This is the outer cover of a metal stay that carries a belt round the wearer's right hip. The stay takes the drive's load; the cover takes knocks, sweat and rain.

Measure from the belt's root: x along the belt, y up, depth outward. Round the curve, x is counted at depth 0, the stay's inner face, where the radius is 100 mm. The stay's outer face is at depth 3. It is straight to x = 26, then curves at R 103 through 55°. Two M4 screws at (11, 13) and (6, −12) clamp a 3 mm root plate over the cover, through 6 mm steel sleeves that stand on the stay. Rivets of 3 mm with 5.2 mm sunk heads hold cover, stay and the belt's 2 mm plastic band behind it at (40, −7), (40, 17), (110, 7) and (110, 31).

A decorative panel, 1.4 mm thick, is bonded on from x = 12 to 121.6; its root edge slants to x = 19 at the top, and a tongue in the middle of this edge runs on under the root plate to x = 10; it spans y = −15 to 20 at the root and −1 to 40 at the far end. Its three 2.9 mm pegs stand at (34, 4), (68, 8) and (100, 15). All three point straight in along the root's depth, not square to the curve. Peg and hole distances each vary by ±0.2 mm. Yearly need: 3,000.

I mould the wing in PA6 with 30 per cent glass, which takes knocks at a thin wall and follows the stay's curve. The floor is 1.8 mm thick, and a rim 1.4 mm higher runs along the panel's top, bottom and far end, so the panel lies flush and its edge cannot catch.

Nylon creeps under a screw head. The root holes are therefore 6.1 mm, clear of the sleeves, and the screws clamp metal only. The rivet holes are countersunk so that the heads lie below the panel.

Three close peg holes would not always accept the panel: two distances, each ±0.2 mm, can differ by 0.4 mm. Only the hole nearest the root is close, at 3 mm. The far one is a slot of 3 by 3.7 mm that points at it and stops the panel turning. The middle hole is 3.7 mm and clear. Slot and clear hole each take up (3.7 − 2.9) / 2 = 0.4 mm either way.

The far rim must leave as much room: over the 88 mm from the close hole panel and pocket can also differ by 0.4 mm, and with a gap of only 0.2 mm a long panel would ride up on the rim and not lie flush. The pocket's far end is therefore drawn to x = 122.3, which the rim's lean brings to 122.1 at the panel's face; the gap is 0.5 mm, and the rim there about 1.9 mm thick.

A small flat on the root's edge lets the gate be cut flush.

The model, in FreeCAD:

```python
"""Right wing."""

import math
import FreeCAD as App
import Part
from FreeCAD import Vector


def tan(angle):
    return math.tan(math.radians(angle))


SHOULDER_SWEEP = 35                         # degrees by which the belt's root turns back round the belly
PEG_D = 3
BELT_BEND = (26, 100, 90 - SHOULDER_SWEEP)  # start, radius and angle
BELT_REACH = (-30, 66)                      # how far the bend runs up and down
STAY_T = 3
WING_T = 1.8
WING_RIM = 1.4
WING_RIVETS, RIVET_SINK = [(40, -7), (40, 17), (110, 7), (110, 31)], 5.4      # through wing, stay and band
ROOT_SCREWS = [(11, 13), (6, -12)]
LIMITER_D = 6
WING_PEGS = [(34, 4), (68, 8), (100, 15)]
WING_GATE = (0.2, -16.6)
PEG_CLEAR = 3.7                             # the middle peg's hole, and the length of the far peg's slot


def outline(points):
    return Part.Face(Part.makePolygon(points + points[:1]))


def rounded_outline(corners):
    """The edges, in order, through counterclockwise corners (x, y, radius), from the last corner's round on."""
    rounds = []
    for i in range(-1, len(corners) - 1):
        before, corner, after = (Vector(c[0], c[1], 0) for c in (corners[i - 1], corners[i], corners[i + 1]))
        radius = corners[i][2]
        back, on = (before - corner).normalize(), (after - corner).normalize()
        half = back.getAngle(on) / 2
        reach = radius / math.tan(half)
        middle = corner + (back + on).normalize() * (radius / math.sin(half) - radius)
        rounds.append((corner + back * reach, middle, corner + on * reach))
    edges = []
    for i, points in enumerate(rounds):
        edges.append(Part.Arc(*points).toShape())
        edges.append(Part.LineSegment(points[2], rounds[(i + 1) % len(rounds)][0]).toShape())
    return edges


def drafted(w, h, r, z0, z1, draft, at=(0, 0)):
    """A block with round corners, w by h at z0, that narrows toward z1."""
    less = abs(z1 - z0) * tan(draft)
    wires = []
    for z, k in ((z0, 0), (z1, less)):
        x, y = w / 2 - k, h / 2 - k
        wire = Part.Wire(rounded_outline([(-x, -y, r - k), (x, -y, r - k), (x, y, r - k), (-x, y, r - k)]))
        wires.append(wire.translated(Vector(at[0], at[1], z)))
    return Part.makeLoft(wires, True, True)


def wrap(x, y, depth=0):
    """Place and bearing of a point of the flat."""
    start, radius, most = BELT_BEND
    angle = min(max(math.degrees((x - start) / radius), 0), most)
    turn = App.Rotation(Vector(0, 1, 0), angle)
    arm = Vector(x - start - radius * math.radians(angle), y, radius + depth)
    return App.Placement(Vector(start, 0, -radius) + turn.multVec(arm), turn)


def belt_layer(d0, d1):
    """The belt's root between two depths, oversize."""
    start, radius, most = BELT_BEND
    end = start + radius * math.radians(most)
    stations = (-30, start, (start + end) / 2, end, 140)
    a, b = ([wrap(x, BELT_REACH[0], d).Base for x in stations] for d in (d0, d1))
    section = [
        Part.LineSegment(a[0], a[1]),
        Part.Arc(a[1], a[2], a[3]),
        Part.LineSegment(a[3], a[4]),
        Part.LineSegment(a[4], b[4]),
        Part.LineSegment(b[4], b[3]),
        Part.Arc(b[3], b[2], b[1]),
        Part.LineSegment(b[1], b[0]),
        Part.LineSegment(b[0], a[0]),
    ]
    face = Part.Face(Part.Wire([s.toShape() for s in section]))
    return face.extrude(Vector(0, BELT_REACH[1] - BELT_REACH[0], 0))


def trimmed(layer, edges, d0, d1, lean=0):
    """What lies of a layer inside a flat outline. The outline holds at d1; the rim leans in toward d0."""
    length = sum(e.Length for e in edges)
    count = round(length / 3)
    spots, passed = [], 0
    for edge in edges:
        while len(spots) < count and len(spots) * length / count < passed + edge.Length:
            u = edge.getParameterByLength(len(spots) * length / count - passed)
            spots.append((edge.valueAt(u), edge.tangentAt(u)))
        passed += edge.Length
    past = 0.5
    rims = []
    for d in (d0 - past, d1 + past):
        points = []
        for p, t in spots:
            q = p + Vector(0, 0, 1).cross(t) * (tan(lean) * (d1 - d))
            points.append(wrap(q.x, q.y, d).Base)
        curve = Part.BSplineCurve()
        curve.interpolate(Points=points, PeriodicFlag=True, Parameters=[3.0 * k for k in range(count + 1)])
        rims.append(curve.toShape())
    pieces = layer.generalFuse([Part.makeRuledSurface(*rims)])[0].Solids
    return min(pieces, key=lambda s: sum(e.Length for e in s.Edges))


def rim_edges(shape, depth):
    """The edges round a trimmed layer that lie wholly above a depth."""
    start, radius, _ = BELT_BEND

    def height(p):
        return math.hypot(max(p.x - start, 0), p.z + radius) - radius

    return [e for e in shape.Edges
            if not isinstance(e.Curve, Part.Line) and all(height(v.Point) > depth for v in e.Vertexes)]


def wing_outline():
    return rounded_outline([(-1.5, -19.8, 2), (14, -17.5, 30), (62, -15, 300), (124, -3, 7), (124, 43.5, 7), (58, 28, 250), (4, 21.3, 2)])


def wing_pocket_outline():
    """The panel's pocket; its far end leaves room for a panel that comes out long."""
    return rounded_outline([(11.6, -15.6, 2), (62, -13, 300), (122.3, -1.34, 5), (122.3, 40.47, 5), (58, 25.6, 250), (19, 20.8, 2)])


def wing_peg_holes():
    """A close hole locates the panel at the root, a slot that points at this hole clocks it, and the middle peg stands clear."""
    near, middle, far = (wrap(*spot, STAY_T + WING_T).Base for spot in WING_PEGS)
    holes = [Part.makeCylinder(size / 2, 16, foot - Vector(0, 0, 8)) for foot, size in ((near, PEG_D), (middle, PEG_CLEAR))]
    r, x = PEG_D / 2, (PEG_CLEAR - PEG_D) / 2
    slot = Part.Wire([
        Part.LineSegment(Vector(-x, -r, 0), Vector(x, -r, 0)).toShape(),
        Part.Arc(Vector(x, -r, 0), Vector(x + r, 0, 0), Vector(x, r, 0)).toShape(),
        Part.LineSegment(Vector(x, r, 0), Vector(-x, r, 0)).toShape(),
        Part.Arc(Vector(-x, r, 0), Vector(-x - r, 0, 0), Vector(-x, -r, 0)).toShape(),
    ])
    slot = Part.Face(slot).extrude(Vector(0, 0, 16))
    bearing = App.Rotation(Vector(0, 0, 1), math.degrees(math.atan2(far.y - near.y, far.x - near.x)))
    holes.append(slot.transformed(App.Placement(far - Vector(0, 0, 8), bearing).toMatrix()))
    return holes


def wing_blank(drilled):
    floor, top = STAY_T + WING_T, STAY_T + WING_T + WING_RIM
    wing = trimmed(belt_layer(STAY_T, top), wing_outline(), STAY_T, top, 14)
    wing = wing.makeFillet(0.8, rim_edges(wing, floor))
    root = outline([Vector(-8, -26, floor), Vector(10.4, -26, floor), Vector(21.2, 27, floor), Vector(-8, 27, floor)])
    wing = wing.cut(root.extrude(Vector(0, 0, 3)))
    wing = wing.fuse(drafted(2, 2.4, 0.3, floor, STAY_T, 1, at=WING_GATE)).removeSplitter()      # a flat, on which the gate is cut flush
    wing = wing.cut(trimmed(belt_layer(floor, top + 1), wing_pocket_outline(), floor, top + 1, 12)).removeSplitter()
    screws = [Part.makeCylinder((LIMITER_D + 0.1) / 2, 6, Vector(x, y, 0)) for x, y in ROOT_SCREWS]
    for hole in screws + wing_peg_holes() + drilled:
        wing = wing.cut(hole)
    return wing


def wing_rivets():
    return [wrap(*spot, STAY_T + WING_T) for spot in WING_RIVETS]


def make_wing_right():
    sunk = turned([(0, -3), (1.6, -3), (1.6, 1.6 - RIVET_SINK / 2), (RIVET_SINK / 2 + 0.2, 0.2), (0, 0.2)])
    return wing_blank([sunk.transformed(place.toMatrix()) for place in wing_rivets()])


def turned(profile):
    return outline([Vector(x, 0, z) for x, z in profile]).revolve(Vector(0, 0, 0), Vector(0, 0, 1), 360)


result = make_wing_right()
Part.show(result)
```
